The ash drawer of a round stove also shuts off its air. Design the surround of its mouth, on which the drawer's front seals.

Heights count from the floor on which the tray slides; angles count from the front. The shell is 242 mm across, with a window 101 mm wide from −0.5 to 40.5 mm. It has holes for 4 mm fasteners at ±33°, at −5.5 and 45 mm, and at ±16°, at 62 mm. The lowest two also go through the air tunnel behind. The tray is 98 mm wide and 39 mm high.

The drawer's front is 106 mm wide and reaches from −5.5 to 49 mm, with an arched top that falls 5 mm to the sides. Its back is curved to radius 122.1 mm. It may be pushed shut with 100 N. A rolled seam lies below −27 mm. Expect rain and boiled-over food. Quantity: 50,000 a year.

To seal without a gasket, the seat must follow the drawer front's curve. I press the frame from 1 mm DC01 steel to the shell's radius, which puts its face at 122 mm and leaves 0.1 mm for paint. Black paint protects it from the weather.

The opening is 100 × 41 mm: 1 mm of room at each side of the tray, and a lower edge 0.5 mm below the floor, so the tray meets no step. The drawer's front overlaps it by 3 mm at the sides and 5 mm below.

A ridge 2 mm high runs round the seat, at least 1 mm clear of the drawer's front, and shields its edge. Its walls slope so that it leaves the die.

Outside the ridge, a flange 148 mm wide takes six blind rivets. The holes are 4.5 mm, wider than the rivets, to take up scatter in the pitch. They are pierced after forming.

CAD program (FreeCAD, mm):

```python
"""Frame."""

import math

import FreeCAD as App
import Part
from FreeCAD import Vector

SHEET = 1
RIVET_CLEAR = 4.5  # wider than the 4 mm rivets, to take up the scatter of the pitch
SHELL_R = 121
TOP_R = 130
FRAME = (148, -20, 73.5, 18.5, 10)
RIDGE_OUT, RIDGE_IN, RIDGE_H = (124, -14.5, 58, 6.5, 11), (108, -6.5, 50, 5, 3.5), 2
TUNNEL_RIVETS = [(side * 33, -5.5) for side in (-1, 1)]  # the frame's lowest rivets also hold the tunnel
FRAME_RIVETS = [(side * angle, z) for side in (-1, 1) for angle, z in ((33, 45), (16, 62))]
MOUTH_RIVETS = TUNNEL_RIVETS + FRAME_RIVETS
MOUTH_W, MOUTH_H, MOUTH_DROP = 100, 41, 0.5
FRAME_R = SHELL_R + SHEET


def rounded(block, radius):
    """The block with its edges along Y filleted."""
    edges = [e for e in block.Edges if abs(e.tangentAt(e.FirstParameter).y) > 0.99]
    return block.makeFillet(radius, edges)


def arched(width, bottom, top, rise, corner, grow=0):
    """A block with an arched top, reaching forward from the drum's axis, its outline grown all round by grow."""
    half = width / 2 + grow
    arch_r = (width**2 / 4 + rise**2) / (2 * rise) + grow
    shoulder = top + grow - arch_r + math.sqrt(arch_r**2 - half**2)
    left, right = Vector(-half, 0, shoulder), Vector(half, 0, shoulder)
    sides = Part.makePolygon([left, Vector(-half, 0, bottom - grow), Vector(half, 0, bottom - grow), right])
    arch = Part.Arc(right, Vector(0, 0, top + grow), left).toShape()
    outline = Part.Face(Part.Wire(sides.Edges + [arch]))
    return rounded(outline.extrude(Vector(0, -TOP_R, 0)), corner + grow)


def drum(r):
    return Part.makeCylinder(r, 200, Vector(0, 0, -100))


def front_edges(shape):
    """The edges of the foremost cylindrical face."""
    faces = [f for f in shape.Faces if isinstance(f.Surface, Part.Cylinder)]
    return min(faces, key=lambda f: f.CenterOfMass.y).Edges


def embossed(block, r, height, inset):
    """All that lies behind a drum of radius r on which the block is raised with sloped walls, less a skin of inset."""
    drum_r = r - inset

    def at_foot(edge):
        return all(abs(math.hypot(v.X, v.Y) - drum_r) < 0.01 and abs(v.Z) < 99 for v in edge.Vertexes)

    ridge = block.common(drum(drum_r + height))
    ridge = ridge.makeChamfer(height + 0.6, front_edges(ridge))
    ridge = ridge.makeFillet(2 - inset, front_edges(ridge))
    form = ridge.fuse(drum(drum_r))
    return form.makeFillet(1 + inset, [e for e in form.Edges if at_foot(e)])


def frame_form(inset):
    ring = arched(*RIDGE_OUT, grow=-0.4 * inset).cut(arched(*RIDGE_IN, grow=0.4 * inset))
    return embossed(ring, FRAME_R, RIDGE_H, inset)


mouth = rounded(Part.makeBox(MOUTH_W, TOP_R, MOUTH_H, Vector(-MOUTH_W / 2, -TOP_R, -MOUTH_DROP)), 2)
frame = arched(*FRAME).cut(mouth).common(frame_form(0)).cut(frame_form(SHEET))

for angle, z in MOUTH_RIVETS:
    rivet_hole = Part.makeCylinder(RIVET_CLEAR / 2, 6, Vector(0, -FRAME_R - 3, z), Vector(0, 1, 0))
    frame = frame.cut(rivet_hole.rotated(Vector(0, 0, 0), Vector(0, 0, 1), angle))

result = frame
Part.show(result)
```
